A drone's compass has to sit in the foot of a hollow landing leg, and its heading must not be off by more than half a degree because of its holder.

Take z up the leg from the axis of the skid tube it stands on. The skid is 18 mm in diameter. The leg has a 15 mm bore and a 1.5 mm wall, and starts at z = 9. A notch 4.1 mm wide with a round end runs up its outward side to z = 19.

The module measures 10 x 6 x 22 mm, with a 3 mm cut on one lower corner and a round plug, 6.5 mm in diameter, on top. Steel screws in the skid joint reach z = 33; keep the module at least 10 mm above them. It goes in from below, before the skid is fitted, and must not be possible to fit the wrong way round. Expect damp and vibration. Quantity: 4,000 a year.

Half a degree means the holder must be keyed to the leg. A 4.0 mm key in the 4.1 mm notch has 0.05 mm a side at about 8 mm radius, or 0.4 degrees with the holder centred in the leg. But the bar is cut flat and bears only on its two remaining arcs, so 0.1 mm of play in the bore lets it shift up to 0.25 mm sideways. With one key that raises the error to 2.1 degrees, four times what is allowed. So the holder has a second key opposite the first, 3.0 mm wide. The leg's designer is asked for a second notch to suit, equally high and 3.1 mm wide; without it the holder doesn't go fully in. At worst the two keys lie 0.05 mm off to opposite sides, which is 0.1 mm over 16 mm. That holds the heading to 0.4 degrees wherever the bar lies in the bore, and the keys' unequal widths let it in one way only. That leaves little for tolerances, so the half degree is still to be tested.

The body is a 14.8 mm round bar cut flat on two sides, standing on the skid at z = 9, so the skid traps it without a screw. The module lies in an open pocket from z = 45, 12 mm above the steel screws. The pocket copies the cut corner and has 0.05 mm a side, so the module can be glued. But a pocket that is open at the top also takes a module turned round, 3 mm higher, and its heading is then 180 degrees out. So the pocket's side walls rise to z = 69 and reach 1.5 mm inward over the module's upper corners, from z = 67.1 up. That leaves 7 mm for the plug, and the module enters one way only. A 2 mm wall backs it. Behind the plug, which is thicker than the module, this wall ends at z = 65.

Plain nylon is non-magnetic and moulds well at this size. Everything draws sideways, across the leg's axis. A second pocket below the module cores out the foot and keeps the walls even.

CAD program (CadQuery, mm):

```python
"""Compass holder. It stands on the skid tube, whose axis is at z = 0, and its keys lie in the notches of the leg."""

import math
import cadquery as cq

DRAFT = 0.7
FIT = 0.1  # play a side in moulded seats
LEG_D = 18
LEG_WALL = 1.5
LEG_NOTCH = (4.1, 10)
INNER_NOTCH_W = 3.1  # the leg's second notch, opposite the first and equally high
COMPASS_FROM = 45
COMPASS = (10, 6, 22)
COMPASS_CORNER = 3
HOLDER_WALL = 2
PLUG_ROOM = 7  # between the stops over the module's upper corners


def tan(angle):
    return math.tan(math.radians(angle))


def rectangle(x0, x1, y0, y1):
    return [(x0, y0), (x1, y0), (x1, y1), (x0, y1)]


def compass_outline():
    """Seen along y. One lower corner is cut, to tell its two ways round apart."""
    half, top = COMPASS[0] / 2, COMPASS_FROM + COMPASS[2]
    return [(-half, COMPASS_FROM), (half - COMPASS_CORNER, COMPASS_FROM), (half, COMPASS_FROM + COMPASS_CORNER), (half, top), (-half, top)]


d, half, foot, top = LEG_D - 2 * LEG_WALL - 2 * FIT, COMPASS[1] / 2, LEG_D / 2, COMPASS_FROM + COMPASS[2] + 2
back, key_top = half + HOLDER_WALL, foot + LEG_NOTCH[1] - FIT


def pocket(outline, floor, play=0):
    """A cutter from y = -back to the floor, where it has the outline's size and the play."""
    depth = floor + back
    return (
        cq.Workplane("XZ", origin=(0, -back, 0))
        .polyline(outline)
        .close()
        .offset2D(play + depth * tan(DRAFT), "intersection")
        .extrude(-depth, taper=DRAFT)
    )


side = rectangle(-d, d, foot, top)
holder = (
    cq.Workplane("XZ")
    .polyline(side)
    .close()
    .extrude(half, taper=DRAFT)
    .union(cq.Workplane("XZ").polyline(side).close().extrude(-back, taper=DRAFT))
    .intersect(cq.Workplane("XY").circle(d / 2).extrude(top + 1))
)

for s, key in ((1, LEG_NOTCH[0] - FIT), (-1, INNER_NOTCH_W - FIT)):  # unequal, so that the holder enters one way only
    holder = holder.union(
        cq.Workplane("YZ", origin=(s * (d / 2 - 1), 0, 0))
        .moveTo(-key / 2, foot + 1)
        .lineTo(key / 2, foot + 1)
        .lineTo(key / 2, key_top - key / 2)
        .threePointArc((0, key_top), (-key / 2, key_top - key / 2))
        .close()
        .extrude(s * (LEG_WALL + 0.7))
    )

holder = (
    holder.cut(pocket(compass_outline(), half, FIT / 2))
    .cut(pocket(rectangle(-PLUG_ROOM / 2, PLUG_ROOM / 2, top - 4, top + 1), back + 1))  # the plug's way, through the back wall too; the stops are left beside it
    .cut(pocket(rectangle(-COMPASS[0] / 2, COMPASS[0] / 2, foot + HOLDER_WALL, COMPASS_FROM - HOLDER_WALL), half))
)

result = holder
```
